- Limits the leak back round an impeller's inlet tube in a submerged pump. It is a wearing part.
- Tube: stainless, 39 mm outside, turning at up to 3,450 rpm and possibly a few tenths of a millimetre off centre. At assembly it enters from above.
- The ring lies on a chamber's floor, which has a 40.5 mm hole. Heights count from the floor's upper face.
- A fixed cap leaves a room 2.0 mm high over the floor, about 47.4 mm across at a height of 1.5 mm. The cap's hole is 42 mm. It cannot be taken off, so the ring goes in and out through this hole by hand.
- Pressure above and outside the ring exceeds that below it by up to 0.8 bar.
- Water-based coolant at 0 to 80 °C, with grit.
- Yearly need: 20,000.

The ring must follow a tube that runs slightly off centre, so it floats. At 46 mm outside it can move about 0.7 mm to each side, and it still lies on the floor all round. Pressure holds it down on the floor.

PTFE can rub on the stainless tube without scoring it, and it bends enough to be wound in through the 42 mm hole. That needs a slit. The ring is turned and parted from tube, then slit.

The bore is 39.5 mm, a gap of 0.25 mm all round. Outside pressure tries to close the ring, and the slit's width limits how far it can. When its 0.6 mm has closed, the bore has shrunk by 0.6 / π = 0.19 mm to 39.31 mm, still larger than the tube at room temperature. There, a slit wider than 0.5 x π = 1.57 mm would let the ring grip.

Cold coolant asks for a narrower slit than that. From 25 to 0 °C PTFE shrinks by about 0.5%, which takes the closed bore to 39.11 mm, while the tube only shrinks to 38.98 mm: the ring still clears it by 0.13 mm. With a slit of 1.2 mm the closed bore would be 38.92 mm at 0 °C, 0.06 mm too tight, and the ring would grip.

The thickness of 1.5 mm leaves 0.5 mm of play under the cap. A 0.7 mm chamfer on the upper edge of the bore guides the tube in.

CAD program (OpenSCAD, mm):

```openscad
// Neck ring.

$fn = 192;

NECK_RING_D = 46;
NECK_RING_BORE = 39.5;
NECK_RING_T = 1.5;
NECK_SLIT = 0.6;
NECK_LEAD = 0.7;
eps = 0.01;

module ring(outside, bore, height) {
    difference() {
        cylinder(d = outside, h = height);
        translate([0, 0, -eps])
            cylinder(d = bore, h = height + 2 * eps);
    }
}

module neck() {
    difference() {
        ring(NECK_RING_D, NECK_RING_BORE, NECK_RING_T);

        // finds the eye
        translate([0, 0, NECK_RING_T - NECK_LEAD - eps])
            cylinder(r1 = NECK_RING_BORE / 2 - eps,
                     r2 = NECK_RING_BORE / 2 + NECK_LEAD + eps,
                     h = NECK_LEAD + 2 * eps);

        // the slit shuts under pressure before the ring grips the eye, even at 0 °C
        translate([NECK_RING_D / 2, 0, 0])
            cube([NECK_RING_D / 2, NECK_SLIT, 4 * NECK_RING_T], center = true);
    }
}

neck();
```
